The evaporator's door hangs on two hinges, each with two leaves on a loose pin. I want one leaf that serves both door and frame: four per instrument, 800 a year.

With the door shut, its back and the frame are parallel and 14 mm apart. The pin's axis lies midway, in line with the door's left edge. Take that axis and the hinge's mid-height as datum. Both faces have M3 nuts 13 mm inboard, 10 mm above and below the middle. The pin is 4 mm thick, with clips 36.5 mm apart.

The door weighs about 2.5 kg, centred 143 mm from the pins, and a hand may bear down with 30 N at 276 mm. The hinges are 245 mm apart, so each sees (25 x 143 + 30 x 276) / 245 = 48 N sideways. It opens to 169°; forcing it beyond is excluded. Leaves are wiped with ethanol. The brake bends to a radius of one thickness.

One leaf for both sides means that it must mesh with its own copy turned upside down. Each has two knuckles, 8.8 mm high, placed off centre in a height of 36 mm. In the hinge they alternate. The door's weight rests on the pair that meets at mid-height, and the others keep 0.4 mm of play.

The leaf is 2 mm 304, laser cut, curled and cranked, then passivated. The crank brings the knuckles from the mounting face to the axis 7 mm away, with a bend of 2 mm inside radius. Each curl runs through 280° at 4.1 mm inside, 0.1 mm over the pin. The gap left is under 2 mm, so the pin can't escape.

The sideways force turns with the door, so the frame's leaf has it worst at about 45° open. The force then acts square to the line from the axis to the end of the bend, 6 mm along and 6 mm across, a lever of 8.5 mm. If one knuckle took the whole 48 N, the crank would see 48 x 8.5 = 408 N mm. On a section 8.8 mm wide and 2 mm thick that is 408 / 5.9 = 69 MPa, far below yield at about 200. Two 3.4 mm holes take the screws.

CAD program (OpenSCAD, mm):

```openscad
// Hinge leaf.

$fn = 96;

DOOR_GAP = 14;
LEAF_T = 2;
LEAF_H = 36;
PIN_D = 4;
LEAF_HOLES = [[13, -10], [13, 10]];

r = (PIN_D + 0.1) / 2;
face = DOOR_GAP / 2;
knuckle = LEAF_H / 4 - 0.2;
bend = [r + 2 * LEAF_T, face - 2 * LEAF_T];  // centre of the bend
eps = 0.01;

function arc(centre, radius, start, end) =
    let (steps = ceil($fn * abs(end - start) / 360))
    [for (i = [0:steps])
        let (a = start + (end - start) * i / steps)
        centre + radius * [cos(a), sin(a)]];

module holes(places, d, reach = 5) {
    for (p = places)
        translate([p[0], face, p[1]])
            rotate([90, 0, 0])
                cylinder(d = d, h = 2 * reach, center = true);
}

module slab(xs, ys, zs) {
    translate([xs[0], ys[0], zs[0]])
        cube([xs[1] - xs[0], ys[1] - ys[0], zs[1] - zs[0]]);
}

// A square bend, its leg and the curl around the pin, as one strip.
module flange(height) {
    linear_extrude(height)
        polygon(concat(
            [[bend[0] + eps, face]],
            arc(bend, 2 * LEAF_T, 90, 180),
            arc([0, 0], r, 0, -280),
            arc([0, 0], r + LEAF_T, -280, 0),
            arc(bend, LEAF_T, 180, 90),
            [[bend[0] + eps, face - LEAF_T]]
        ));
}

difference() {
    union() {
        slab([r + 2 * LEAF_T, 19.5], [face - LEAF_T, face], [-LEAF_H / 2, LEAF_H / 2]);
        for (z = [-knuckle, LEAF_H / 2 - knuckle])
            translate([0, 0, z])
                flange(knuckle);
    }
    holes(LEAF_HOLES, 3.4);
}
```
